This panel closes the left side of a patrol robot's base and comes off for tyre changes. Axes: x forward from the wheel axis, y outward from the centreline, z up from the ground. It spans z = 45 to 385, with its flat outer face at y = 247; the tyre reaches y = 211, the axle's end y = 230 and the mudguard over the tyre y = 237. Behind, it meets the rear skirt on a crease at x = -242, which moves forward to about -203 at the top and -222 at the bottom. In front, the nose's edge runs from x = 227 at z = 216 to x = 180 at z = 385, and the bumper's from x = 186 at z = 45 to x = 222 at z = 184. A blow slides the bumper's wings back over the outside of this panel, by 15 mm, or about 22 mm at a struck corner. A laser scanner needs a clear slot at z = 184 to 216, ahead of x = 102. A 196 mm lamp ring and its cover sit at x = 0, z = 198, with screws 56 mm above centre and at ±48 mm, 28 mm below; the lamp's lead enters 86 mm above centre. Two brackets and two pegs, bonded inside, hold it to the frame. Luggage knocks it, in rain and sun. 12 a year.

A large, shallow panel at 12 a year suits vacuum forming over a simple form. I use 4 mm ABS, trimmed on a router and painted.

The middle stays flat at y = 247, so the lamp ring seats on it except at its lowest edge, where the panel has begun to lean in. Behind the flat, the inside is 32 mm clear of the tyre, but only 6 mm clear of the mudguard. The axle's end comes within about 8 mm of the leaning part below, and within 4 mm when the wheel droops fully. Above and below, the panel leans inward. That lets it draw straight off the form and stiffens the long edges.

Splitting it from the rear skirt on the corner's crease hides the seam. I leave 0.8 mm to the neighbours, and more to the bumper just below the slot.

The scanner slot is cut right out to the front edge, with 9 mm radii at its closed end, where a sharp corner would start a crack. Below the slot a groove formed at 35° leaves a bevelled lip, turned inward, so the long cut edge isn't a bare sheet end.

Three 4.2 mm holes take the cover's screws from behind, and a 10 mm hole passes the lamp's lead.

The model, in CadQuery:

```python
"""Left skirt."""

import math
import cadquery as cq

WALL = 4  # formed panels
GAP = 0.8  # open seam between panels
FAR = 500  # length of a through cut
SKIRT_Z, SLOT_Z0, SLOT_Z1, SEAM_Z = 45, 184, 216, 385
SKIRT_Y = 247
TAIL_X = -326
COVER_Z = 198


def level(z, *points):
    """A row of a net that lies at one height."""
    return [cq.Vector(x, y, z) for x, y in points]


# The left half of the skin as a net of corner points: columns run from front to rear and rows upward.
# Each column and row has a blend length: a short one gives a crease, a long one a flowing curve.
BASE_BLENDS = (0, 90, 90, 30, 25, 25, 20, 8, 20, 45, 0)
BASE = [
    (0, level(25, (308, 0), (308, 45), (298, 108), (284, 146), (240, 200), (200, 217), (120, 221), (-216, 221), (-296, 168), (-316, 85), (-316, 0))),
    (18, level(108, (318, 0), (318, 45), (308, 108), (293, 148), (252, 212), (212, 238), (120, SKIRT_Y), (-244, SKIRT_Y), (-304, 186), (TAIL_X, 90), (TAIL_X, 0))),
    (20, level(SLOT_Z1, (316, 0), (316, 45), (305, 108), (290, 146), (252, 212), (212, 240), (120, SKIRT_Y), (-240, SKIRT_Y), (-302, 190), (TAIL_X, 90), (TAIL_X, 0))),
    (6, level(344, (315, 0), (315, 45), (302, 106), (287, 140), (239, 209), (195, 239), (120, SKIRT_Y), (-216, SKIRT_Y), (-297, 192), (TAIL_X, 90), (TAIL_X, 0))),
    (0, level(405, (311, 0), (311, 45), (298, 105), (283, 137), (233, 207), (188, 235), (120, 232), (-197, 232), (-287, 186), (-314, 90), (-314, 0)))]
BASE_SIDE = (2, 9)  # the columns in use
NOSE_EDGE = [(232, SLOT_Z1 - 16), (174, SEAM_Z + 20)]
BUMPER_EDGE = [(181, SKIRT_Z - 20), (226, SLOT_Z0 + 16)]
SKIRT_SEAM = [(-216, SKIRT_Z - 20), (-242, 108), (-242, SLOT_Z1), (-216, 344), (-197, SEAM_Z + 20)]  # on the crease of the rear corners
SLOT_END_X, SLOT_LIP_Z, SLOT_LIP_SLOPE, SLOT_LIP_DEPTH = 102, 172, 35, 10


def base_facet(column, z):
    """The plan of the skirt's facet behind a column of its net, at a height between the net's second and third rows."""
    low, high = (row for _, row in BASE[1:3])
    a, b = (low[k] + (high[k] - low[k]) * ((z - low[k].z) / (high[k].z - low[k].z)) for k in (column, column + 1))
    return lambda x: (x, a.y + (b.y - a.y) * (x - a.x) / (b.x - a.x))


def blended(lines, blends, used=(0, 99)):
    """Rounds the corners of parallel polylines alike: their Bezier points, and the index span of each straight or blend in use."""
    count = len(blends)
    steps, spans = [(0, 0)], []
    for k in range(count - 1):
        length = sum((line[k + 1] - line[k]).Length for line in lines) / len(lines)
        room = max(length, blends[k] + blends[k + 1])
        if k:
            steps += [(k, 0), (k, blends[k] / room)]
            if used[0] <= k <= used[1]:
                spans.append((len(steps) - 3, len(steps)))
        if blends[k] + blends[k + 1] < length:
            steps.append((k, 1 - blends[k + 1] / room))
            if used[0] <= k + 0.5 <= used[1]:
                spans.append((len(steps) - 2, len(steps)))
    return [[line[k] + (line[k + 1] - line[k]) * t for k, t in steps] for line in lines], spans


def surface(depth):
    """The Bezier points of the skirt's surface, moved inward by depth, with their row and column spans."""
    rows, across = blended([row for _, row in BASE], BASE_BLENDS, BASE_SIDE)
    columns, upward = blended(list(zip(*rows)), [blend for blend, _ in BASE])
    grid = list(zip(*columns))

    def moved(i, j):
        point, normals = grid[i][j], []
        for a, b in ((1, 1), (1, -1), (-1, 1), (-1, -1)):
            if 0 <= i + a < len(grid) and 0 <= j + b < len(grid[0]):
                up, along = grid[i + a][j] - point, grid[i][j + b] - point
                normals.append(along.cross(up).normalized() * (a * b))
        mean = sum(normals, cq.Vector()).normalized()
        return point - mean * (depth * len(normals) / sum(n.dot(mean) for n in normals))

    first_row, first_column = upward[0][0], across[0][0]
    points = [[moved(i, j) for j in range(first_column, across[-1][1])] for i in range(first_row, upward[-1][1])]
    return points, [(a - first_row, b - first_row) for a, b in upward], [(a - first_column, b - first_column) for a, b in across]


def quadratic(line):
    """Two or three Bezier points as three."""
    return [line[0], (line[0] + line[-1]) * 0.5, line[-1]] if len(line) == 2 else list(line)


def bezier_face(patch):
    """A face from a grid of two or three Bezier points each way."""
    poles = [quadratic(line) for line in zip(*[quadratic(row) for row in patch])]
    face = cq.Face.makeRuledSurface(cq.Edge.makeBezier(poles[0]), cq.Edge.makeBezier(poles[2]))
    # raise the ruled surface to second degree, set its poles, and bound it anew
    spline = face._geomAdaptor()
    spline.IncreaseDegree(2, 2)
    for i, line in enumerate(poles, 1):
        for j, pole in enumerate(line, 1):
            spline.SetPole(i, j, pole.toPnt())
    return face.trim(0.0, 1.0, 0.0, 1.0)


def between(outer, inner, upward, across):
    """The solid between two grids of Bezier points."""
    patches = [[row[c:d] for row in grid[a:b]] for grid in (outer, inner) for a, b in upward for c, d in across]
    patches += [[outer[i][c:d], inner[i][c:d]] for i in (0, -1) for c, d in across]
    patches += [[[row[j] for row in grid[a:b]] for grid in (outer, inner)] for j in (0, -1) for a, b in upward]
    return cq.Solid.makeSolid(cq.Shell.makeShell([bezier_face(patch) for patch in patches]))


def skin(wall=WALL):
    """A sheet of even wall under the skirt's surface."""
    outer, upward, across = surface(0)
    return between(outer, surface(wall)[0], upward, across)


def buck(depth):
    """All that lies between the skirt's surface, moved inward by depth, and the middle plane."""
    top, upward, across = surface(depth)
    foot = [[cq.Vector(p.x, 0, p.z) for p in row] for row in top]
    return between(top, foot, upward, across)


COVER_SCREWS = [(0, 56), (48, -28), (-48, -28)]
LIGHT_RING_LEAD_Z = COVER_Z + 86
BEHIND_SKIRT = [*SKIRT_SEAM, (-FAR, SKIRT_SEAM[-1][1]), (-FAR, SKIRT_SEAM[0][1])]


def slot_groove(depth):
    """The groove in the left skirt, as it lies depth under the skin. The scanner slot is cut out of it, and its lower flank stays as a bevelled lip."""
    slope, half, length = math.radians(SLOT_LIP_SLOPE), 18, 160
    plan = base_facet(5, SLOT_LIP_Z)
    x, y = plan(SLOT_END_X - 2)
    lean = plan(1)[1] - plan(0)[1]
    mouth = cq.Plane(origin=(x, y, SLOT_LIP_Z + half), xDir=(1, lean, 0), normal=(-lean, 1, 0))
    sections = []
    for h in (1 - depth, -SLOT_LIP_DEPTH - depth):
        grow = h / math.tan(slope) + depth / math.sin(slope)
        section = cq.Sketch().rect(length + 2 * grow, 2 * (half + grow)).vertices().fillet(17 + grow).reset()
        sections.append(section.moved(cq.Location(cq.Vector(length / 2, 0, h))))
    return cq.Workplane(mouth).placeSketch(*sections).loft(ruled=True)


def make_left_skirt():
    # the bumper's wings slide back over it
    skirt_front = (
        cq.Workplane("XZ")
        .moveTo(*BUMPER_EDGE[0])
        .lineTo(216, SLOT_Z0 - 16)
        .lineTo(196, SLOT_Z0)
        .lineTo(SLOT_END_X + 8, SLOT_Z0)
        .tangentArcPoint((-8, 8))
        .lineTo(SLOT_END_X, SLOT_Z1 - 8)
        .tangentArcPoint((8, 8))
        .lineTo(227, SLOT_Z1)
        .lineTo(*NOSE_EDGE[1])
        .lineTo(FAR, NOSE_EDGE[1][1])
        .lineTo(FAR, BUMPER_EDGE[0][1])
        .close()
        .offset2D(GAP, "intersection")
        .extrude(FAR, both=True)
    )
    behind_skirt = cq.Workplane("XZ").polyline(BEHIND_SKIRT).close().offset2D(GAP, "intersection").extrude(FAR, both=True)
    screw_holes = (
        cq.Workplane("XZ")
        .pushPoints([(u, COVER_Z + v) for u, v in COVER_SCREWS])
        .circle(4.2 / 2)
        .extrude(FAR, both=True)
    )
    lead_hole = cq.Workplane("XZ").center(0, LIGHT_RING_LEAD_Z).circle(10 / 2).extrude(FAR, both=True)
    height = cq.Workplane("XY", origin=(0, 0, SKIRT_Z)).box(2 * FAR, 2 * FAR, SEAM_Z - SKIRT_Z, centered=(True, True, False))

    return (
        slot_groove(WALL)
        .intersect(cq.Workplane(obj=buck(WALL / 2)))
        .union(cq.Workplane(obj=skin()))
        .cut(slot_groove(0))
        .intersect(height)
        .cut(skirt_front)
        .cut(behind_skirt)
        .cut(screw_holes)
        .cut(lead_hole)
    )


result = make_left_skirt()
```
